This is the bar that the user's left hand holds on a vertical climber. It is fixed to a plug-in shank with a 38 mm collar, which points from the mast toward the user. Take the collar's face as datum.

The hand should sit about 150 mm toward the user and 90 to 100 mm above the datum, measured along the mast. The grip runs out to the user's left, with at least 150 mm of straight length. The bar must end within 260 mm of the shank's axis.

A foam hose covers it; its 20 mm bore stretches by up to 2 mm. Shank and end cap have spigots that we will turn to suit your bore.

Worst load: 800 N down along the mast, at the grip's outer end. Sweaty hands, daily wiping. 300 a year.

One tube with two bends reaches the hand's place without a joint. It leaves the collar straight for 35 mm, turns up by 45°, climbs 66 mm and then bends outward by 88° into a 195 mm grip. That puts the hand 145 to 150 mm out and 92 to 97 mm up. The bar ends about 238 mm from the shank's axis.

The hose allows 22 mm outside at most, so strength has to come from the wall. At the collar, 800 N gives 120 N·m of bending and 190 N·m of twist. A 5 mm wall takes this at about 214 MPa combined, against 355 for S355. A 2 mm wall would reach about 350 MPa, right at yield.

Both bends have a 45 mm radius, about two diameters, so one bending tool makes them. The shank is welded in before chrome plating, so the plating covers the weld as well.

The model, in OpenSCAD:

```openscad
// Left handle.

$fn = 96;

HANDLE = [22, 5];  // diameter, wall
HANDLE_R = 45;
HANDLE_LEGS = [[35, 0, 45], [66, 90, 88], [195, 0, 0]];  // straight, turn, bend

eps = 0.01;

// Rod along legs (straight, turn, bend) that start along x and bend toward y.
// Its two free ends run on by over.
module rod(d, legs, radius, over = 0, i = 0) {
    straight = legs[i][0];
    turn = legs[i][1];
    bend = legs[i][2];
    last = i == len(legs) - 1;
    before = i == 0 ? over : eps;
    after = last ? over : eps;

    translate([-before, 0, 0])
        rotate([0, 90, 0])
            cylinder(d = d, h = before + straight + after);

    translate([straight, 0, 0])
        rotate([turn, 0, 0])
            translate([0, radius, 0]) {
                if (bend > 0)
                    rotate(-90)
                        rotate_extrude(angle = bend)
                            translate([radius, 0])
                                circle(d = d);
                if (!last)
                    rotate(bend)
                        translate([0, -radius, 0])
                            rod(d, legs, radius, over, i + 1);
            }
}

// Tube along a centre line.
module bent(d, wall, legs, radius) {
    difference() {
        rod(d, legs, radius);
        rod(d - 2 * wall, legs, radius, over = 1);
    }
}

bent(HANDLE[0], HANDLE[1], HANDLE_LEGS, HANDLE_R);
```
